The feet of a wheelbarrow are thin tube bends that are dragged over concrete daily. Each needs a sole that wears in place of the tube.

- Datum: the centre of the foot's bend. The tube is 22 mm in diameter and its centre line has a 65 mm radius.
- A 5 mm drain hole sits on the outside of the bend and must stay open.
- The ground touches about 9° round the bend, forward of that hole. The contact shifts as the barrow is lifted and set down.
- The sole is welded to the tube and carries 850 N.
- It goes on from below, after the tube has been bent.
- 40,000 a year, outdoors.

A flat plate would touch the bend at one point only, so the sole is a trough that follows the tube both round and along. It is 2.5 mm S235, blanked from strip, pressed, trimmed and pierced, then welded on bare and powder coated together with the frame.

It covers 64° of the bend, about 88 mm along the outside. That is 32° to each side of the drain hole, so the contact at 9° has metal well to both sides when the foot rocks.

The trough's edges stop 2.5 mm outside the tube's centre line. It therefore wraps less than half of the tube, slips on from below and leaves the press tool without an undercut. The hole is 7 mm, which lets the shoe sit 1 mm out of place before it begins to cover the 5 mm drain.

The part in OpenSCAD (millimetres):

```openscad
// Shoe. A trough that follows the foot's bend; the origin is the middle of that bend.

$fn = 96;

TUBE_D = 22;
LEG_R = 65;
SHOE_HOLE = 7;
SHOE_ARC = 64;
SHOE_T = 2.5;

inner_r = TUBE_D / 2;
outer_r = inner_r + SHOE_T;

eps = 0.01;

// Section of the trough, centred on the tube and open towards the bend's axis
module section() {
    difference() {
        circle(r = outer_r, $fn = 96);
        circle(r = inner_r, $fn = 96);
        translate([-outer_r - eps, -outer_r - eps])
            square([outer_r + eps + SHOE_T, 2 * (outer_r + eps)]);
    }
}

module shoe() {
    difference() {
        rotate([0, 0, 90 - SHOE_ARC / 2])
            rotate_extrude(angle = SHOE_ARC, $fn = 240)
                translate([LEG_R, 0])
                    section();
        rotate([-90, 0, 0])
            cylinder(d = SHOE_HOLE, h = 2 * LEG_R);
    }
}

shoe();
```
